A stereo depth camera with an infrared projector sits behind the chest panel of a robot. Close its opening with a piece that it can see through and people cannot.

Heights are from the floor, widths from the middle. The panel's opening is 112 mm wide, from 960 to 1,009 mm high, with 8 mm corners. The panel's face lies 1.8 mm inside the surrounding torso surface, and the window should bring it out flush. That surface is nearly elliptical in plan: half axes 110 x 137 mm at 930 mm height and 128 x 152 mm at 1,030 mm, with its front at x = -109 and -124.

Side covers end 94 mm from the middle. The shoulder cover's edge lies at 1,022 mm in the middle and rises to 1,032 mm at the sides. It is wiped daily and bears only a fingertip. 1,500 a year.

Polycarbonate can be had in a black grade that passes infrared, and it bears wiping and knocks. Moulding gives the double curve of the torso directly, with the same wall everywhere, so the camera looks through an even thickness.

The step is 1.8 mm deep. The window is 1.7 mm thick and leaves 0.1 mm for adhesive, so it ends flush with the torso. It is bonded to the panel round the opening. Its lower edge lies at 957 mm, which gives a 3 mm lap below the opening, and the lap is wider at the sides and top.

Toward the top it spreads over the panel's full width, 187 mm, and follows the shoulder line. It keeps a seam of 0.6 mm to the covers beside and above it. There are no screws, bosses or ribs, since the bond alone carries a fingertip.

CAD program (FreeCAD, mm):

```python
"""Sensor window."""

import math
import FreeCAD as App
import Part
from FreeCAD import Vector

SEAM = 0.6
BOND = 0.1
BODY_ROWS = [(285, -244, 244, 238, 2.6), (305, -241, 241, 235, 2.6), (330, -231, 230, 223, 2.6), (370, -205, 203, 195, 2.6),
             (430, -173, 168, 166, 2.6), (520, -139, 132, 138, 2.6), (620, -115, 107, 121, 2.6), (720, -103, 96, 115, 2.6),
             (770, -101, 95, 117, 2.6), (830, -102, 98, 123, 2.5), (930, -109, 111, 137, 2.3), (1030, -124, 131, 152, 2.05),
             (1110, -140, 149, 164, 2)]
NOTCH_Z = 680
CHEST_EDGE = [(78, 743, 30), (94, 965), (94, 1120)]
CHEST_SUNK = 1.8
WINDOW_EDGE = [(62, 957, 25), (80, 984, 8), (110, 987)]
CREASE = [(-170, 1008), (-122, 1020), (-98, 1031), (-69, 1047), (-40, 1058), (20, 1070), (90, 1079), (170, 1086)]  # shoulder line (x, z)


def along(rows, at):
    """The row at a given first value, on a smooth curve through the given rows."""
    k = max(0, min(len(rows) - 2, sum(r[0] <= at for r in rows) - 1))
    a, b, before, after = rows[k], rows[k + 1], rows[max(k - 1, 0)], rows[min(k + 2, len(rows) - 1)]
    h = b[0] - a[0]
    t = (at - a[0]) / h

    def rate(p, q, r, i):
        if p is q or q is r:
            return (r[i] - p[i]) / (r[0] - p[0])
        return ((q[i] - p[i]) / (q[0] - p[0]) * (r[0] - q[0]) + (r[i] - q[i]) / (r[0] - q[0]) * (q[0] - p[0])) / (r[0] - p[0])

    return [(1 + 2 * t) * (1 - t) ** 2 * a[i] + t * (1 - t) ** 2 * h * rate(before, a, b, i) + t * t * (3 - 2 * t) * b[i]
            + t * t * (t - 1) * h * rate(a, b, after, i) for i in range(1, len(a))]


def plan(rows, z, depth=0):
    """Front, rear, half width and fullness at height z, a wall of that depth inside the surface."""
    here, above = along(rows, z), along(rows, z + 1)
    inward = [depth * math.hypot(1, b - a) for a, b in zip(here, above)]
    return here[0] + inward[0], here[1] - inward[1], here[2] - inward[2], here[3]


def on_plan(size, angle):
    """The point of a plan at an angle from its rear."""
    front, rear, half, n = size
    c, s = math.cos(math.radians(angle)), math.sin(math.radians(angle))
    r = (abs(c) ** n + abs(s) ** n) ** (-1 / n)
    return (front + rear) / 2 + (rear - front) / 2 * r * c, half * r * s


def front_of(rows, y, z):
    """x of the front surface at y and z."""
    front, rear, half, n = plan(rows, z)
    return (front + rear) / 2 - (rear - front) / 2 * (1 - abs(y / half) ** n) ** (1 / n)


def spline(points, rates):
    """A cubic spline through points at parameters 0, 1, 2..., with the first and last rates as its end derivatives."""
    p, m, last = points, list(rates), len(points) - 1
    # the inner rates settle where the curvature is continuous
    for _ in range(40):
        for j in range(1, last):
            m[j] = ((p[j + 1] - p[j - 1]) * 3 - m[j - 1] - m[j + 1]) / 4
    poles = [p[0], p[0] + m[0] / 3]
    poles += [(p[j] + m[j] / 3) * 2 - (p[j + 1] - m[j + 1] / 3) for j in range(1, last)]
    poles += [p[last] - m[last] / 3, p[last]]
    curve = Part.BSplineCurve()
    curve.buildFromPolesMultsKnots(poles, [4] + [1] * (last - 1) + [4], [float(j) for j in range(last + 1)], False, 3)
    return curve.toShape()


def loop(points):
    """A smooth closed curve through points, in two halves."""
    ring, half = [Vector(*p) for p in points], len(points) // 2
    at = lambda k: ring[k % len(ring)]
    way = lambda k: (at(k - 2) - at(k + 2)) / 12 + (at(k + 1) - at(k - 1)) * (2 / 3)
    return Part.Wire([spline([at(k + j) for j in range(half + 1)], [way(k + j) for j in range(half + 1)]) for k in (0, half)])


def section(size, z):
    return loop([(*on_plan(size, a), z) for a in range(0, 360, 15)])


def skin(z0, z1, depth):
    """The body between two heights, that depth under its surface."""
    count, sections = round((z1 - z0) / 28), []
    for k in range(count + 1):
        z = z0 + (z1 - z0) * k / count
        sections.append(section(plan(BODY_ROWS, z, depth), z))
    return Part.makeLoft(sections, True, False, False, 8)


def outline_edges(points, x, grow=0):
    """Lines and arcs at x through corners (y, z) or (y, z, radius), grown outward."""
    corners = [Vector(x, p[0], p[1]) for p in points]
    turn = math.copysign(1, sum(a.cross(b).x for a, b in zip(corners, corners[1:] + corners[:1])))
    ends, edges = [], []
    for k, p in enumerate(points):
        a, b = (corners[k] - corners[k - 1]).normalize(), (corners[(k + 1) % len(points)] - corners[k]).normalize()
        left, right = Vector(0, a.z, -a.y) * turn, Vector(0, b.z, -b.y) * turn
        corner = corners[k] + (left + right) * (grow / (1 + left.dot(right)))
        if len(p) < 3:
            ends.append((corner, corner))
            continue
        radius, half = max(p[2] + grow * turn * math.copysign(1, a.cross(b).x), 0.5), math.acos(a.dot(b)) / 2
        ends.append((corner - a * (radius * math.tan(half)), corner + b * (radius * math.tan(half)),
                     corner + (b - a).normalize() * (radius * (1 / math.cos(half) - 1))))
    for k, end in enumerate(ends):
        if len(end) == 3:
            edges.append(Part.Arc(end[0], end[2], end[1]).toShape())
        edges.append(Part.LineSegment(end[1], ends[(k + 1) % len(ends)][0]).toShape())
    return edges


def both_sides(half):
    return [*half, *[(-p[0], *p[1:]) for p in reversed(half)]]


def prism(points, start, end, grow=0):
    """A front view outline (y, z) drawn along x."""
    return Part.Face(Part.Wire(outline_edges(points, start, grow))).extrude(Vector(end - start, 0, 0))


def chest_zone(grow=0):
    return prism(both_sides(CHEST_EDGE), -300, -20, grow)


def torso_skin(depth):
    return skin(NOTCH_Z - 20, 1105, depth)


def crease_z(x, y):
    """The shoulder line; it falls a little toward each flank, as draft for the torso shells."""
    return along(CREASE, x)[0] + (150 - abs(y)) * math.tan(math.radians(0.7))


def above_brow(gap):
    """All that lies above the shoulder line as it is seen from the front."""
    def height(y):
        z = CREASE[1][1]
        for _ in range(5):
            z = crease_z(front_of(BODY_ROWS, y, z), y)
        return z - gap

    points = [Vector(-200, y, height(y)) for y in range(-100, 101, 10)]
    brow = Part.BSplineCurve()
    brow.interpolate(points)
    rest = Part.makePolygon([points[-1], Vector(-200, 100, 1200), Vector(-200, -100, 1200), points[0]])
    return Part.Face(Part.Wire([brow.toShape(), *rest.Edges])).extrude(Vector(190, 0, 0))


def make_sensor_window():
    zone = chest_zone(-SEAM).common(prism(both_sides([*WINDOW_EDGE, (110, 1130)]), -300, -20))
    window = torso_skin(0).common(zone)
    return window.cut(above_brow(SEAM)).cut(torso_skin(CHEST_SUNK - BOND))


result = make_sensor_window()
Part.show(result)
```
